Four of these hold a charging panel above the beam of an outdoor robot. Heights are from the beam's top, widths from its centre line.

1. Beam: 80 mm wide, with two M6 rivet nuts at ±20, whose heads stand 1.5 proud.
2. Panel: underside at 65, 385 wide, M6 threads at ±179.
3. At one of the four places a battery lies beside the beam. Its edge is 53 from the centre line and it reaches 8 high.
4. Wind lifts or presses each panel fixing with 105 N.
5. The panel's screws go in from below and the beam's from above, before the panel is on.
6. Sun, sand and dew; 2,000 a year.

One strip bent to a hat spans from beam to panel without joints. It is 5052-H32, which bends well, 5 mm thick and 44 wide. The base rests on the rivet nuts' heads, so the bracket is 63.5 high.

The legs' outer faces are 50 from the centre line. That clears the battery by 3 mm and keeps the wings short. The worst section is at the beam's screws, where the hole leaves 37.4 mm of width: 105 N x 159 mm / 156 mm³ = 107 MPa, against 193 yield.

Bending falls toward the panel's screws, so from 70 mm out each wing tapers from 44 to 18 at its tip, which saves weight. The tips end at 191, inside the panel's edge.

Laser and press brake need no tooling. The cut edges are broken and the bracket is anodised.

The model, in FreeCAD:

```python
"""Panel bracket. Z = 0 is the underside of its base, 1.5 above the beam's top.

BEAM_Z (the beam's middle) and PANEL_TOP are heights above the plane on which the robot's wheels run.
"""

import FreeCAD as App
import Part
from FreeCAD import Vector

BEAM_H = 60
BEAM_Z = 210
RIVET_HEAD = 1.5
BEND = 1.5  # inner radius of a bend, in thicknesses
PANEL_H = 30
PANEL_TOP = 335
BRACKET_W = 44
BRACKET_T = 5
BRACKET_BASE = 100
BRACKET_WING = 191
BRACKET_BOLT, PANEL_BOLT = 20, 179
WING_ROOT, WING_TIP = 70, 18  # from here out each wing tapers, as its bending moment does, to this width
BRACKET_Z = BEAM_Z + BEAM_H / 2 + RIVET_HEAD
BRACKET_H = PANEL_TOP - PANEL_H - BRACKET_Z


def edges_at(shape, points):
    """The edges whose middles lie at the given points."""
    return [e for e in shape.Edges if any(e.CenterOfMass.distanceToPoint(p) < 0.001 for p in points)]


def bent(line, thickness, width):
    """A strip bent square at the shop's inner radius; the line follows its middle in the XZ plane."""
    p = [Vector(x, 0, z) for x, z in line]
    left = [Vector(a.z - b.z, 0, b.x - a.x) * (thickness / 2 / (b - a).Length) for a, b in zip(p, p[1:])]
    shifts = [left[0], *[a + b for a, b in zip(left, left[1:])], left[-1]]
    outline = [a - s for a, s in zip(p, shifts)] + [a + s for a, s in zip(p, shifts)][::-1]
    section = Part.Face(Part.makePolygon(outline + outline[:1]))
    section.translate(Vector(0, -width / 2, 0))
    strip = section.extrude(Vector(0, width, 0))
    inner, outer = [], []
    for k in range(1, len(p) - 1):
        inside = shifts[k] if left[k - 1].cross(left[k]).y < 0 else shifts[k] * -1
        inner.append(p[k] + inside)
        outer.append(p[k] - inside)
    strip = strip.makeFillet(BEND * thickness, edges_at(strip, inner))
    return strip.makeFillet((BEND + 1) * thickness, edges_at(strip, outer))


def both_sides(*half):
    return [(-x, z) for x, z in half[::-1]] + list(half)


BRACKET_LEG, BRACKET_TOP = (BRACKET_BASE - BRACKET_T) / 2, BRACKET_H - BRACKET_T / 2
BRACKET_LINE = both_sides((BRACKET_LEG, BRACKET_T / 2), (BRACKET_LEG, BRACKET_TOP), (BRACKET_WING, BRACKET_TOP))

bracket = bent(BRACKET_LINE, BRACKET_T, BRACKET_W)

cuts = []
taper = [(WING_ROOT, BRACKET_W / 2), (BRACKET_WING, WING_TIP / 2), (BRACKET_WING, BRACKET_W / 2)]
for sx in (-1, 1):
    for sy in (-1, 1):
        corners = [Vector(sx * x, sy * y, 0) for x, y in taper]
        cuts.append(Part.Face(Part.makePolygon(corners + corners[:1])).extrude(Vector(0, 0, BRACKET_H)))
for x in (BRACKET_BOLT, PANEL_BOLT):
    for s in (-1, 1):
        cuts.append(Part.makeCylinder(3.3, BRACKET_H + 2, Vector(s * x, 0, -1)))

result = bracket.cut(cuts).removeSplitter()
Part.show(result)
```
